Something has to join a mixer's bowl to its spindle. The spindle ends in a flange 80 mm across with three M8 threads on a 56 mm circle and a 25 mm spigot, 3 mm high. The bowl stands on a welded foot ring, 250 mm outside, 190 inside and 12 mm high, with four M8 threads on a 220 mm circle. All threads are evenly spaced. The bowl is fitted after this part and its screws come from below, where the fixed deck lies 34 mm under the flange's face. Twelve kilograms of dough ride in the bowl, a hook pushes it sideways with 650 N at 75 mm above the flange, and the torque reaches 110 N m. It gets wiped with a damp cloth and does not touch the dough. Make it for 2,000 machines a year.

Both neighbours are flat and concentric, so a flat disc joins them: 8 mm mild steel plate, laser cut in one pass with all its holes and powder coated, except round the middle. A dished or cast carrier would need tooling and gain nothing, because the foot ring already gives room above the disc for the heads of the three spindle screws.

The disc is 246 mm across, so its edge lies 2 mm inside the foot ring and does not stick out where the bowl is wiped. That leaves 8.5 mm of plate outside the bowl's screw holes.

The centre hole is 25.2 mm and locates on the spigot; the disc is thicker than the spigot is high, so the spigot does not stand out. Coated all over, the disc may not fit: 0.06 to 0.1 mm of powder on the hole's wall narrows it to between 25.08 and 25.0 mm, before the laser's own tolerance. Powder also creeps under the flange and the screw heads, and slackens the three screws whose grip carries the torque. So a heatproof masking disc 80 mm across is stuck on the middle of each face before coating. The two also shut the centre hole and the three spindle screw holes at both ends, so that no powder gets in; flange and bowl cover the bare steel. The screw holes are 9 mm, with enough play for the spigot to do the centring. The disc is left whole between the two circles, with no cut-outs to collect flour.

CAD program (FreeCAD, mm):

```python
"""Bowl carrier."""

import math
import FreeCAD as App
import Part
from FreeCAD import Vector

CLEAR_M8 = 9
CARRIER_D = 246
CARRIER_T = 8
RING_PCD = 220
FLANGE_PCD = 56
SPIGOT_D = 25


def cos(degrees):
    return math.cos(math.radians(degrees))


def sin(degrees):
    return math.sin(math.radians(degrees))


def circle_of(pcd, count, start=45, at=(0, 0)):
    return [(at[0] + pcd / 2 * cos(start + 360 * k / count), at[1] + pcd / 2 * sin(start + 360 * k / count)) for k in range(count)]


DISC_SCREWS = circle_of(FLANGE_PCD, 3, 65)

carrier = Part.makeCylinder(CARRIER_D / 2, CARRIER_T)
bore = Part.makeCylinder((SPIGOT_D + 0.2) / 2, CARRIER_T + 2, Vector(0, 0, -1))  # kept bare: both faces are masked 80 across round it before powder coating
holes = [
    Part.makeCylinder(CLEAR_M8 / 2, CARRIER_T + 2, Vector(x, y, -1))
    for x, y in [(x, -y) for x, y in DISC_SCREWS] + circle_of(RING_PCD, 4)
]

result = carrier.cut([bore] + holes)
Part.show(result)
```
